A servo motor's shaft turns at 3,000 rpm with up to 12 N m, and carries 630 N radially, 30 mm ahead of the mounting face, and 315 N axially. From that face, the output end reaches 55 mm forward: 19 h6, a 6 x 6 x 40 key centred at 30 mm, an M6 end thread. Rearwards follow a 25 mm lip seal at 1 to 8 mm, a 6205 bearing at 10 to 25 mm that must be held both ways, and a rotor with a 28 mm bore from 38 to 110 mm, whose sheets, from 42 to 106 mm between two plain rings, have an inward tab 3.9 mm wide and 1.5 mm high. A 6203 bearing sits at 132.6 to 144.6 mm. A hollow encoder with a 9 mm bore starts at 156.5 mm, 18 mm deep; it has a flat 3.8 mm from the axis along the last 10 mm of its bore, to be aligned with the tabs, and an M4 end screw.

The highest bending stress lies where the 19 mm end meets the journal: 630 N × 30 mm / 673 mm³ = 28 MPa. C45 carries that easily, even with the notch of a 1 mm fillet, and it can be induction hardened under the seal's lip.

The shaft is turned from bar between centres. Diameters fall both ways from a 31 mm collar, so the front bearing goes on from one end and rotor and rear bearing from the other. The collar backs the front bearing, and a circlip groove at its other side holds it both ways.

The rotor seat is 28.06 mm, a press fit that carries the torque; the 4 mm groove along it only clocks the sheets. Grooves at the ground shoulders give the wheel a run-out. All seats are ground in one holding, so bearings, rotor and encoder run true to each other. The encoder's flat is milled on the same side as the rotor's groove.

CAD program (build123d, mm):

```python
"""Shaft."""

import functools
import math
from build123d import *

FLANGE_T = 10.5
LEAD = 0.5  # lead-in chamfers
TAP_DRILL = {3: 2.5, 4: 3.3, 5: 4.2, 6: 5}
DRILL_POINT = 140
HOUSING_L = 132.5
HOUSING_END = FLANGE_T + HOUSING_L
FRONT_BEARING = (25, 52, 15, 33.6, 7.9)  # bore, outside, width, inner ring, balls
FRONT_BEARING_X = 10
FRONT_BEARING_END = FRONT_BEARING_X + FRONT_BEARING[2]
SHAFT_CLIP_GROOVE = 23.9
SHAFT_CLIP_SLOT = 1.3
SHIELD_T = 6
SHIELD_END = HOUSING_END + SHIELD_T
PAD_H = 3
SLEEVE_LIP = 1.5
SLEEVE_FLOOR = 5
REAR_BEARING = (17, 40, 12, 24.4, 6.7)
WAVE_H = 1.9
WAVE_X = HOUSING_END + SLEEVE_FLOOR - SLEEVE_LIP - WAVE_H
REAR_BEARING_X = WAVE_X - REAR_BEARING[2]
SHEET_T, SHEETS = 0.5, 128
STACK_X = 42
STACK_L = SHEETS * SHEET_T
STACK_END = STACK_X + STACK_L
CORE_SEAT_D = 28
CORE_TIGHT = 0.06
TAB_W = 4
TAB_H = 1.5
BALANCE_T = 4
SHAFT_D, SHAFT_L, SHAFT_CHAMFER, SHAFT_FILLET = 19, 55, 1, 1
KEY_W, KEY_L, KEY_X, KEYWAY_DEPTH = 6, 40, -30, 3.5
END_THREAD, END_DRILL, END_CENTRE_D = 16, 20, 7
BEARING_TIGHT = 0.01  # k5
RELIEF_W, RELIEF_DEPTH = 2, 0.3
COLLAR_D, NECK_D, STEP_D = 31, 22, 14
COLLAR_END = STACK_X - BALANCE_T
CORE_SEAT_END = STACK_END + BALANCE_T + 2
JOURNAL_END = WAVE_X + 1.4
STUB_D, STUB_L, STUB_PLAY = 9, 17, 0.02
STUB_THREAD, STUB_DRILL, STUB_CENTRE_D = 10, 13, 5
STUB_FLAT, STUB_FLAT_L = 3.8, 10  # from the axis, in line with the laminations' tabs: it clocks the encoder's disc to the poles
TETHER_T = 0.3
TETHER_STEP = 3.7
TETHER_TOP = SHIELD_END + PAD_H + TETHER_STEP + TETHER_T
ENCODER_BOSS_H = 1.5
ENCODER_X = TETHER_TOP + ENCODER_BOSS_H
HUB_PROUD = 1
STUB_X = ENCODER_X - HUB_PROUD
SHAFT_END = STUB_X + STUB_L


def slope(height, degrees):
    return height * math.tan(math.radians(degrees))


def outline(points, plane=Plane.XY):
    """A closed outline; a third number at a corner is its radius."""
    with BuildSketch() as sketch:
        with BuildLine():
            Polyline(*[p[:2] for p in points], close=True)
        make_face()
        for x, y, radius in [p for p in points if len(p) == 3]:
            fillet(sketch.vertices().sort_by_distance((x, y, 0))[0], radius)
    return plane * sketch.sketch


def half_section(points):
    return outline(points, Plane.XZ)


def band(inner, outer, start, end):
    return half_section([(inner, start), (outer, start), (outer, end), (inner, end)])


@functools.cache
def tapped_hole(size, thread, drilled, mouth=0):
    """A blind tapped hole from z = 0 down, with the drill's point and, at a shaft's end, a 60 degree centre."""
    core = TAP_DRILL[size] / 2
    top = [(mouth / 2, 0), (size / 2, -slope((mouth - size) / 2, 60))] if mouth else [(size / 2, 0)]
    with BuildPart() as hole:
        revolve(half_section([(0, 0), *top, (size / 2, -thread), (core, -thread), (core, -drilled), (0, -drilled - slope(core, 90 - DRILL_POINT / 2))]), Axis.Z)
    return hole.part


JOURNAL_R, REAR_JOURNAL_R = (FRONT_BEARING[0] + BEARING_TIGHT) / 2, (REAR_BEARING[0] + BEARING_TIGHT) / 2
CORE_SEAT_R, STUB_R = (CORE_SEAT_D + CORE_TIGHT) / 2, (STUB_D - STUB_PLAY) / 2
SHAFT_FRONT = [(SHAFT_D / 2 - SHAFT_CHAMFER, -SHAFT_L), (SHAFT_D / 2, SHAFT_CHAMFER - SHAFT_L), (SHAFT_D / 2, 0, SHAFT_FILLET), (JOURNAL_R - LEAD, 0), (JOURNAL_R, 1.5),
               (JOURNAL_R, FRONT_BEARING_END), (COLLAR_D / 2 - LEAD, FRONT_BEARING_END), (COLLAR_D / 2, FRONT_BEARING_END + LEAD), (COLLAR_D / 2, COLLAR_END)]
SHAFT_REAR = [(STUB_R - LEAD, SHAFT_END), (STUB_R, SHAFT_END - LEAD), (STUB_R, STUB_X), (STEP_D / 2, STUB_X), (STEP_D / 2, JOURNAL_END),
              (REAR_JOURNAL_R - LEAD, JOURNAL_END), (REAR_JOURNAL_R, JOURNAL_END - 1), (REAR_JOURNAL_R, REAR_BEARING_X), (NECK_D / 2, REAR_BEARING_X),
              (NECK_D / 2, CORE_SEAT_END, 1), (CORE_SEAT_R - LEAD, CORE_SEAT_END), (CORE_SEAT_R, CORE_SEAT_END - 1.5), (CORE_SEAT_R, COLLAR_END)]
SHAFT_GROOVES = {  # the floor's radius and both flanks
    "circlip": (SHAFT_CLIP_GROOVE / 2, FRONT_BEARING_X - SHAFT_CLIP_SLOT, FRONT_BEARING_X),
    "front journal": (JOURNAL_R - RELIEF_DEPTH, FRONT_BEARING_END - RELIEF_W, FRONT_BEARING_END),
    "core seat": (CORE_SEAT_R - RELIEF_DEPTH, COLLAR_END, COLLAR_END + SHAFT_CLIP_SLOT),
    "rear journal": (REAR_JOURNAL_R - RELIEF_DEPTH, REAR_BEARING_X, REAR_BEARING_X + RELIEF_W),
    "stub": (STUB_R - RELIEF_DEPTH, STUB_X, STUB_X + RELIEF_W)}
TAB_FLOOR = CORE_SEAT_D / 2 - TAB_H - 0.3
TAB_WAY_START = STACK_X - TAB_W / 2 - 0.3

with BuildPart() as shaft:
    revolve(half_section([(0, -SHAFT_L), *SHAFT_FRONT, *SHAFT_REAR[::-1], (0, SHAFT_END)]), Axis.Z)
    for floor, start, end in SHAFT_GROOVES.values():
        revolve(band(floor, COLLAR_D, start, end), Axis.Z, mode=Mode.SUBTRACT)
    with Locations(Location((0, 0, -SHAFT_L), (180, 0, 0))):
        add(tapped_hole(6, END_THREAD, END_DRILL, END_CENTRE_D), mode=Mode.SUBTRACT)
    with Locations((0, 0, SHAFT_END)):
        add(tapped_hole(4, STUB_THREAD, STUB_DRILL, STUB_CENTRE_D), mode=Mode.SUBTRACT)
    with BuildSketch(Plane((SHAFT_D / 2 - KEYWAY_DEPTH, 0, KEY_X), x_dir=(0, 0, 1), z_dir=(1, 0, 0))):
        SlotOverall(KEY_L, KEY_W)
    extrude(amount=KEY_W, mode=Mode.SUBTRACT)
    way = CORE_SEAT_END + TAB_W - TAB_WAY_START
    with BuildSketch(Plane((TAB_FLOOR, 0, TAB_WAY_START + way / 2), x_dir=(0, 0, 1), z_dir=(1, 0, 0))):  # clocks the laminations
        SlotOverall(way, TAB_W)
    extrude(amount=TAB_W, mode=Mode.SUBTRACT)
    with Locations((STUB_FLAT, 0, SHAFT_END)):
        Box(STUB_D, STUB_D, STUB_FLAT_L, align=(Align.MIN, Align.CENTER, Align.MAX), mode=Mode.SUBTRACT)

result = shaft.part
```
